- Purpose: lines the top of a stamp's frame where a sliding leg enters, and gives the lock's hook a catch.
- Datum: stamp centre on the paper, x outward, z up, mm. One each side, 200,000 a year.
- Leg: x 26.6 to 33.5, y ±9.7, travels 40 vertically. It is in place before this part is fitted.
- Steel shell, 1.2 thick, outside x 36, top z 66.5, bent from side to top at an outside radius of 7: a notch from z 58.4 up, y ±10.6 widening to ±11.2. Beside it, two flat ears (z 65.3 to 66.5, from x 25.5 outward, beside the stamp's housing at x 25.4) have slots x 27.4 to 30.1, out to y ±12.6.
- Frame halves close in afterwards from front and rear. Each has a pocket beyond y ±11.1, x 26.3 to 29.9, under a roof at z 63.8.
- Hook: x 28.1 to 29.5, its tip swings out to y -11.4. Its upper face, which rises outward at 40°, must catch from z 58.6 up. It pushes up with 4.3 N.
- Greasy fingers and paper dust; sideways pushes from the hand.

The leg is already there, so the collar is a U, open toward the stamp's middle. It passes round the leg from outside and drops into the notch.

Nothing on it has to flex. Two keys, reaching to y ±12.5, fill the slots of the ears and keep the steel from spreading. Two lugs below them end at z 63.5, so the frame's roofs hold the collar down once the halves close. Snaps in walls this short would be strained too far, even though the walls are only 1.0 to 1.1 mm thick.

The leg has 0.2 to 0.3 mm of play at front and rear. The underside of both lugs is bevelled at 40°, rising outward from z 58.6, so an upward load draws the hook further in. Front and rear are alike, and one ABS mould with two slides serves both sides of the stamp.

The part in FreeCAD (millimetres):

```python
"""Collar. It drops into the steel's notch: its keys hook the ears, and the frame halves then close over its lugs."""

import FreeCAD as App
import Part
from FreeCAD import Vector
from math import radians, sqrt, tan

DRAFT = 0.6
LEAN = tan(radians(DRAFT))
PLAY = 0.2  # running clearance
SEAM = 0.1  # between pieces that stand still
FRAME_X, CLAD_T, CLAD_R = 36, 1.2, 7
CLAD_Z0, CLAD_Z1, CLAD_END = 2, 66.5, 25.5
BODY_Z1 = CLAD_Z1 - CLAD_T
BOW_Y = 29
CHANNEL_X0 = 26.3
CHANNEL_X1 = 33.8
CHANNEL_Y = 9.9
COLLAR_Z0, COLLAR_Z1, COLLAR_Y0, COLLAR_Y1, FLARE_Y = 58.6, 69.3, 10.4, 11.4, 13.2
WING_Y, LUG_X0, LUG_X1, LUG_Y, LUG_Z, CATCH_ANGLE = 11, 27.5, 29.9, 12.5, 63.5, 40


def both(points):
    """A closed outline from its right half."""
    return points + [(-u, v) for u, v in reversed(points) if u]


def block(x0, x1, y, z0, z1):
    """A box that reaches y to either side."""
    return Part.makeBox(x1 - x0, 2 * y, z1 - z0, Vector(x0, -y, z0))


def polygon(points):
    """A flat face with these corners."""
    return Part.Face(Part.makePolygon(points + points[:1]))


def prism(points, start, end):
    """The outline, drawn counterclockwise in (y, z), run along x; it narrows toward the end."""
    axis = Vector(1, 0, 0)
    inset = (end - start) * LEAN
    near = [Vector(start, y, z) for y, z in points]
    count = len(near)
    far = []
    for i, corner in enumerate(near):
        a = (corner - near[i - 1]).normalize()
        b = (near[(i + 1) % count] - corner).normalize()
        shift = axis.cross(a + b) * (inset / (1 + a.dot(b)))
        far.append(corner + shift + axis * (end - start))
    faces = [polygon(near[::-1]), polygon(far)]
    for i in range(count):
        j = (i + 1) % count
        faces.append(polygon([near[i], near[j], far[j], far[i]]))
    return Part.Solid(Part.Shell(faces))


def hoop(inset, y0, y1):
    """The frame seen from the front, inset from the cladding's outside, run from y0 to y1."""
    x = FRAME_X - inset
    box = Part.makeBox(2 * x, y1 - y0, CLAD_Z1 - CLAD_Z0 - 2 * inset, Vector(-x, y0, CLAD_Z0 + inset))
    edges = [e for e in box.Edges if abs(e.tangentAt(e.FirstParameter).y) > 0.9]
    return box.makeFillet(CLAD_R - inset, edges)


def collar_room():
    """The leg's way through a collar, and the bevels under its lugs that the lock hooks catch on."""
    y = CHANNEL_Y + (CHANNEL_X1 - CLAD_END) * LEAN
    slope = tan(radians(CATCH_ANGLE))
    z0 = COLLAR_Z0 - 2
    channel = prism(both([(y, z0), (y, COLLAR_Z1 + 1)]), CLAD_END, CHANNEL_X1 - SEAM)
    bevel = prism(
        [(y - 2 / slope, z0), (FLARE_Y, z0), (FLARE_Y, COLLAR_Z0 + (FLARE_Y - y) * slope)],
        CLAD_END,
        CHANNEL_X1 - SEAM,
    )
    return channel.fuse(bevel).fuse(bevel.mirror(Vector(0, 0, 0), Vector(0, 1, 0)))


def collar_flare():
    """The blend from a collar's side down onto the ear."""
    rims = []
    for y, x, z, r in (
        (WING_Y - 0.4, FRAME_X - 0.8, COLLAR_Z1 - 0.3, 4),
        (FLARE_Y, FRAME_X - 3.5, CLAD_Z1 + 0.5, 3),
    ):
        p0 = Vector(CLAD_END + SEAM, y, LUG_Z - 1)
        p1 = Vector(x, y, LUG_Z - 1)
        p2 = Vector(x, y, z - r)
        middle = Vector(x - r + r / sqrt(2), y, z - r + r / sqrt(2))
        p3 = Vector(x - r, y, z)
        p4 = Vector(CLAD_END + SEAM, y, z)
        rims.append(
            Part.Wire(
                [
                    Part.LineSegment(p0, p1).toShape(),
                    Part.LineSegment(p1, p2).toShape(),
                    Part.Arc(p2, middle, p3).toShape(),
                    Part.LineSegment(p3, p4).toShape(),
                    Part.LineSegment(p4, p0).toShape(),
                ]
            )
        )
    return Part.makeLoft(rims, True, True)


cap = both([(COLLAR_Y0, COLLAR_Z0), (COLLAR_Y1, CLAD_Z1 + 0.8), (COLLAR_Y1 - 0.5, COLLAR_Z1)])
flare = collar_flare()
wings = block(CHANNEL_X0 + PLAY, CHANNEL_X1 - SEAM, WING_Y, COLLAR_Z0, BODY_Z1).common(hoop(CLAD_T, -BOW_Y, BOW_Y))
corner = polygon(
    [
        Vector(FRAME_X + 0.2, -BOW_Y, 66.5),
        Vector(FRAME_X + 0.2, -BOW_Y, 70),
        Vector(FRAME_X - 0.7, -BOW_Y, 70),
    ]
).extrude(Vector(0, 2 * BOW_Y, 0))

collar = prism(cap, CLAD_END + SEAM, FRAME_X)
collar = collar.fuse(flare).fuse(flare.mirror(Vector(0, 0, 0), Vector(0, 1, 0)))
collar = collar.cut(hoop(-SEAM, WING_Y, BOW_Y))
collar = collar.cut(hoop(-SEAM, -BOW_Y, -WING_Y))
collar = collar.cut(block(CLAD_END, CHANNEL_X0 + PLAY, BOW_Y, 0, BODY_Z1 + SEAM))
collar = collar.fuse(wings)
# lugs and keys
collar = collar.fuse(block(LUG_X0, LUG_X1, LUG_Y, COLLAR_Z0, LUG_Z))
collar = collar.fuse(block(LUG_X0, LUG_X1, LUG_Y, BODY_Z1, CLAD_Z1 + PLAY))
collar = collar.cut(collar_room())
collar = collar.cut(corner)

result = collar.removeSplitter()
Part.show(result)
```
